- Job: joins a wafer lift's frame to the underside of a vacuum chamber.
- Datum: drive screw's axis, x toward the lift shaft.
- Chamber side: flat face, M6 threads at (-47, ±32), (19.5, ±56), (76.5, ±56). Those screws go in from the frame side.
- Bellows: 80 mm clear circle about (47.5, 0).
- Frame side: back plate over x -28.7 to -16, y ±61, with M6 threads at x -22.35, y 0 and ±54, and 4 mm dowels at y ±22.
- Two 12.7 mm posts at (63.5, ±52), with 8.96 mm spigots 2.5 mm long and M6 threads.
- Two 12.7 mm stops at (15.5, ±44), each with an M3 screw.
- The 12 mm drive screw and two rails (y ±38) end 0.5 mm over the frame side.
- Load: 660 N toward the chamber, through back plate and posts.
- Room: 180 x 155 mm. Clean-room air. 300 a year.

The chamber face must stay flat, so the heads of the frame's screws have to be sunk in it. I mill the base from 22 mm 6061-T6 plate in two set-ups and anodise it.

- The frame's M6 heads sit 9.5 mm deep in the chamber face, which leaves 12.5 mm under them at the back plate and 9.5 mm at the post seats. The chamber's own screws are sunk 12 mm from the other side, leaving 10 mm.
- The bellows opening is 88 mm, 4 mm clear all round. The outline is 163 x 138 mm, which keeps 11 mm of metal beyond the opening at the narrow end.
- A relief 3 mm deep, in front of the back plate, gives the screw's end and most of each rail's end 3.5 mm of air.
- Reamed holes hold the two dowels by a press fit. Post seats are 9 mm across and 3 mm deep, deeper than the spigots, so the posts stand on their shoulders.

The model, in FreeCAD:

```python
"""Base, drawn upside down: the chamber face is z = 0, the frame side z = 22."""

import math
import FreeCAD as App
import Part
from FreeCAD import Vector

M3 = {"d": 3, "pitch": 0.5, "core": 2.5}
M6 = {"clear": 6.6, "sink": 11}  # sink: counterbore
DRILL_POINT = 140
CHIP_ROOM = 3  # pitches of core hole under a blind thread
MOUTH = 0.4  # chamfer of tapped and reamed holes
DOWEL_DRILL = 3.8
DOWEL_PRESS = 3.98
DOWEL_REAM_DEPTH, DOWEL_DRILL_DEPTH = 8, 9.5
SHAFT_X = 47.5  # axis of the host's lift shaft
BASE_X0, BASE_X1, BASE_W, BASE_T = -60.5, 102.5, 138, 22
BASE_R, BASE_CHAMFER = 16, 1.5
OPENING_D = 88
RELIEF_X1, RELIEF_W, RELIEF_DEPTH, RELIEF_R = 7, 117, 3, 3.5
MOUNT_HOLES = [(x, side * y) for x, y in ((-47, 32), (19.5, 56), (76.5, 56)) for side in (-1, 1)]
MOUNT_SINK = 12
FOOT_SINK = 9.5  # counterbores of the frame's screws
STOP_X = 15.5
STOP_Y = 44
STOP_THREAD = 8
BACK_X1 = -16
BACK_T = 12.7
BACK_MID = BACK_X1 - BACK_T / 2
FOOT_SCREW_Y = (-54, 0, 54)
FOOT_DOWEL_Y = (-22, 22)
POST_X = 63.5
POST_Y = 52
POST_SEAT_D = 9
POST_SEAT_DEPTH = 3
POST_CHAMFER = 0.3
SIDES = (-1, 1)
POSTS = [(POST_X, side * POST_Y) for side in SIDES]
STOPS = [(STOP_X, side * STOP_Y) for side in SIDES]
FOOT_SCREWS = [(BACK_MID, y) for y in FOOT_SCREW_Y]
FOOT_DOWELS = [(BACK_MID, y) for y in FOOT_DOWEL_Y]
UP, DOWN = App.Rotation(), App.Rotation(Vector(1, 0, 0), 180)  # the way that a face looks


def level(z, points, looks=UP):
    """Places at (x, y) on a level face."""
    return [App.Placement(Vector(x, y, z), looks) for x, y in points]


def bore(d, depth, lead_in=0.0):
    """A flat-bottomed hole under the origin."""
    hole = Part.makeCylinder(d / 2, depth, Vector(0, 0, -depth))
    if lead_in:
        hole = hole.fuse(Part.makeCone(d / 2, d / 2 + lead_in, lead_in, Vector(0, 0, -lead_in)))
    return hole


def drilled(d, depth):
    point = d / 2 / math.tan(math.radians(DRILL_POINT / 2))
    return bore(d, depth).fuse(Part.makeCone(0, d / 2, point, Vector(0, 0, -depth - point)))


def tapped(thread, depth):
    core = drilled(thread["core"], depth + CHIP_ROOM * thread["pitch"])
    return core.fuse(bore(thread["d"], depth, MOUTH)).removeSplitter()


def counterbored(thread, sink, through):
    return bore(thread["clear"], through).fuse(bore(thread["sink"], sink)).removeSplitter()


def dowel_hole(d):
    hole = drilled(DOWEL_DRILL, DOWEL_DRILL_DEPTH)
    return hole.fuse(bore(d, DOWEL_REAM_DEPTH, MOUTH)).removeSplitter()


def block(x0, x1, width, z0, height, radius):
    """A block centred on y = 0, with rounded upright edges."""
    box = Part.makeBox(x1 - x0, width, height, Vector(x0, -width / 2, z0))
    return box.makeFillet(radius, [e for e in box.Edges if e.BoundBox.ZLength > height / 2])


def cut_at(shape, places, hole):
    """Cut the hole at each of these places."""
    return shape.cut([hole.transformed(place.toMatrix()) for place in places])


base = block(BASE_X0, BASE_X1, BASE_W, 0, BASE_T, BASE_R)
rims = [e for e in base.Edges if abs(e.CenterOfMass.z - BASE_T / 2) > BASE_T / 4]
base = base.makeChamfer(BASE_CHAMFER, rims)
# the bellows passes here
base = cut_at(base, level(BASE_T, [(SHAFT_X, 0)]), bore(OPENING_D, BASE_T))
# relief under the rails and the screw's free end
base = base.cut(block(BACK_X1, RELIEF_X1, RELIEF_W, BASE_T - RELIEF_DEPTH, RELIEF_DEPTH, RELIEF_R))
# six M6 into the chamber, sunk from the frame side
base = cut_at(base, level(BASE_T, MOUNT_HOLES), counterbored(M6, MOUNT_SINK, BASE_T))
base = cut_at(base, level(0, POSTS + FOOT_SCREWS, DOWN), counterbored(M6, FOOT_SINK, BASE_T))
base = cut_at(base, level(BASE_T, POSTS), bore(POST_SEAT_D, POST_SEAT_DEPTH, POST_CHAMFER))
base = cut_at(base, level(BASE_T, FOOT_DOWELS), dowel_hole(DOWEL_PRESS))
base = cut_at(base, level(BASE_T, STOPS), tapped(M3, STOP_THREAD))

result = base
Part.show(result)
```
